- Carries an elastic cord's pull down the outside of the right shin to a strap under the boot.
- Datum: its lower end at the middle of the boot strap, 125 mm above the sole. The panel's axis leans 12° back from there.
- Boot strap: 25 mm webbing, sewn on the outer face up to 40 mm above the datum.
- Load strap: 25 mm webbing, sewn on the inner face. It starts 173 mm up and 7 mm ahead of the axis, and leaves upward, 15° further back than the axis. Its adjuster comes down to 50 mm from that start when the strap is taken right up.
- Load: up to 345 N between the two straps.
- The calf rounds off 56 mm behind the axis; the upper part should hold on behind it.
- Room: up to 340 mm above the datum and 50 mm ahead of the axis.
- Mud, abrasion, rain. 300 a year.

The panel joins two narrow straps that don't line up, and it must not turn round the leg. A broad top and a narrow foot do both. It is heavy nylon, 1.5 mm thick, cut flat; all its bends are straight folds along the leg, so it needs no darts.

At the top it is about 155 mm wide as cut, from 42 mm ahead of the axis to 56 mm behind it, then 46 mm inward behind the calf. That wrap keeps the panel from sliding forward. Its top edge lies 320 to 328 mm up, so the load strap lies along it for about 150 mm. Only the lowest 50 mm of that may be sewn on: the adjuster needs the rest to take the strap right up.

The lower edge sweeps down from both sides to a foot about 28 mm wide, just over the boot strap's width. There 345 N / (28 × 1.5 mm) is 8 MPa. At the top of the boot strap's seam the panel has already widened to about 75 mm.

CAD program (CadQuery, mm):

```python
"""Right shin panel.

x runs rearward, y outward and z up from the sole. The brief's datum is at (-12, 61, 125), on the panel's inner face.
"""

import math
import cadquery as cq

WEBBING = 1.5
SHIN_SIDE = 58
STIRRUP_X = -12
PANEL_LEAN, PANEL_FOOT = 12, 125
PANEL = [(30, -46, 0), (56, -32, 14), (56, 0, 8), (-42, 0, 0)]  # across its leaning axis, from the stirrup
PANEL_EDGES = [(0, 270, 328), (20, 170, 324), (40, 70, 320), (56, 36, 320), (96, 4, 322), (124, 0, 322), (131, 40, 322), (137, 200, 322), (146, 290, 322), (152, 308, 322)]


def sin(angle):
    return math.sin(math.radians(angle))


def cos(angle):
    return math.cos(math.radians(angle))


# Cut (a, b, normal): a straight line across the cloth at mid thickness
# Run (cuts, radius): a flat (radius 0) or a roll
# Cloth (runs, t)


def skin(rails):
    """Ruled faces between neighbours in a ring of edges."""
    return [cq.Face.makeRuledSurface(a, b) for a, b in zip(rails, rails[1:] + rails[:1])]


def draped(cloth):
    """The solid of a piece of cloth."""
    runs, t = cloth

    def corners(cut):
        a, b, normal = cut
        half = normal * (t / 2)
        return [a + half, b + half, b - half, a - half]

    first_cut, last_cut = runs[0][0][0], runs[-1][0][-1]
    faces = [cq.Face.makeFromWires(cq.Wire.makePolygon(corners(cut), close=True)) for cut in (first_cut, last_cut)]
    for cuts, radius in runs:
        lines = [list(line) for line in zip(*map(corners, cuts))]
        rails = [cq.Edge.makeSpline(line, parameters=list(range(len(line)))) for line in lines]
        ring = skin(rails)
        if not radius:
            for k in (0, 2):
                ends = [cq.Edge.makeLine(lines[k][end], lines[k + 1][end]) for end in (0, -1)]
                ring[k] = cq.Face.makeFromWires(cq.Wire.assembleEdges([ends[0], rails[k], ends[1], rails[k + 1]]))
        faces += ring
    return cq.Solid.makeSolid(cq.Shell.makeShell(faces))


def track(corners):
    """A rounded polyline (x, y, radius) as stretches: (from, to, start point, heading, curvature)."""
    points = [cq.Vector(x, y, 0) for x, y, _ in corners]
    stretches, run, here = [], 0, points[0]
    for k in range(1, len(points)):
        way, radius = (points[k] - points[k - 1]).normalized(), corners[k][2]
        onward = points[k + 1] - points[k] if radius else way
        turn = math.atan2(way.cross(onward).z, way.dot(onward))
        setback = radius * math.tan(abs(turn) / 2)
        straight = (points[k] - here).dot(way) - setback
        for length, start, curvature in ((straight, here, 0), (radius * abs(turn), here + way * straight, math.copysign(1 / (radius or 1), turn))):
            if length > 1e-6:
                stretches.append((run, run + length, start, way, curvature))
                run += length
        here = points[k] + onward.normalized() * setback
    return stretches


def girth(corners):
    return track(corners)[-1][1]


def along(stretch, u):
    """Point and right-hand normal at the length u of a track."""
    start, _, point, way, curvature = stretch
    right, turn = cq.Vector(way.y, -way.x, 0), (u - start) * curvature
    if not curvature:
        return point + way * (u - start), right
    normal = right * math.cos(turn) + way * math.sin(turn)
    return point + (normal - right) * (1 / curvature), normal


def edges_at(rows, u):
    """Both edges at u, on smooth curves through the rows (u, one edge, the other) that never overshoot."""
    u = min(max(u, rows[0][0]), rows[-1][0])
    k = max(i for i in range(len(rows) - 1) if rows[i][0] <= u)
    step = rows[k + 1][0] - rows[k][0]
    f, found = (u - rows[k][0]) / step, []
    for column in (1, 2):
        rates = [(b[column] - a[column]) / (b[0] - a[0]) for a, b in zip(rows, rows[1:])]
        slopes = [rates[0], *(2 * p * q / (p + q) if p * q > 0 else 0 for p, q in zip(rates, rates[1:])), rates[-1]]
        found.append((1 - f) ** 2 * ((1 + 2 * f) * rows[k][column] + f * step * slopes[k]) + f * f * ((3 - 2 * f) * rows[k + 1][column] + (f - 1) * step * slopes[k + 1]))
    return found


def to_end(rows, corners):
    """The rows, carried on to the end of the track."""
    return [*rows, (girth(corners), *rows[-1][1:])]


def panel(corners, rows, t, plane):
    """Shaped cloth of thickness t that stands on the right of a track."""
    middle = t / 2
    runs = []
    for stretch in track(corners):
        start, end, _, _, curvature = stretch
        count, cuts = max(8, round((end - start) / 5)), []
        for k in range(count + 1):
            u = start + (end - start) * k / count
            (point, normal), (bottom, top) = along(stretch, u), edges_at(rows, u)
            a, b = (plane.toWorldCoords(point + normal * middle + cq.Vector(0, 0, z)) for z in (bottom, top))
            cuts.append((a, b, plane.toWorldCoords(normal) - plane.origin))
        runs.append((cuts, curvature and abs(1 / curvature + middle)))
    return runs, t


PANEL_FRAME = cq.Plane(
    origin=(STIRRUP_X, SHIN_SIDE + 2 * WEBBING, PANEL_FOOT),
    xDir=(cos(PANEL_LEAN), 0, -sin(PANEL_LEAN)),
    normal=(sin(PANEL_LEAN), 0, cos(PANEL_LEAN)),
)


def shin_panel():
    return panel(PANEL, to_end(PANEL_EDGES, PANEL), WEBBING, PANEL_FRAME)


cloth = shin_panel()

result = cq.Workplane(obj=draped(cloth))
```
